A robot's forearm must turn ±300° and then be stopped mechanically before ±310°, or its cables tear. A fixed stop can't allow more than one turn, so we want a loose piece between a pin on the turning gear and a lug in the housing.

Distances are from the gear's face, radii from its axis. The gear's hub is 135 mm in diameter, and the loose piece has 16.5 mm of length on it, up to a retaining ring. The pin is 12 mm thick, at radius 82, and stands 14 mm out of the face. The lug fills 20° of the housing, inward to radius 91, and begins 4 mm from the face. The housing's bore has a radius of 106.

Peak torque is 1,600 Nm. Everything runs in gear oil.

The answer is a ring with one tab. The pin drags the tab round until the other side of the tab meets the lug.

The tab's width sets the travel. With a 40° tab, the ring can move 360 − 40 − 20 = 300° in the housing. The pin takes up 8.4°, so it can move 311.6° against the ring. Half of the sum is ±306°, between the working limit and the cables' limit.

The ring is cut by laser from S355 plate 15.88 mm thick, which leaves 0.6 mm of end play. Its bore is 135.5 mm, loose on the hub, and its rim is 150 mm. The tab reaches to radius 103, so it overlaps the lug by 12 mm and clears the bore by 3.

At a mean radius of 97 mm the lug pushes with 16.5 kN on about 12 by 12 mm, or some 115 MPa. Plain plate takes that, and the oil keeps it from rusting.

The model, in CadQuery:

```python
"""Stop ring."""

import cadquery as cq

STOP_TAB_ANGLE = 40
ROLL_HUB_D = 135
STOP_RING_T = 15.88

stop = cq.Workplane("XY").circle(150 / 2).circle((ROLL_HUB_D + 0.5) / 2).extrude(STOP_RING_T)

tab = (
    cq.Workplane("XZ")
    .polyline([(72, 0), (103, 0), (103, STOP_RING_T), (72, STOP_RING_T)])
    .close()
    .revolve(STOP_TAB_ANGLE, (0, 0, 0), (0, 1, 0))
    .rotate((0, 0, 0), (0, 0, 1), -STOP_TAB_ANGLE / 2)
)

result = stop.union(tab)
```
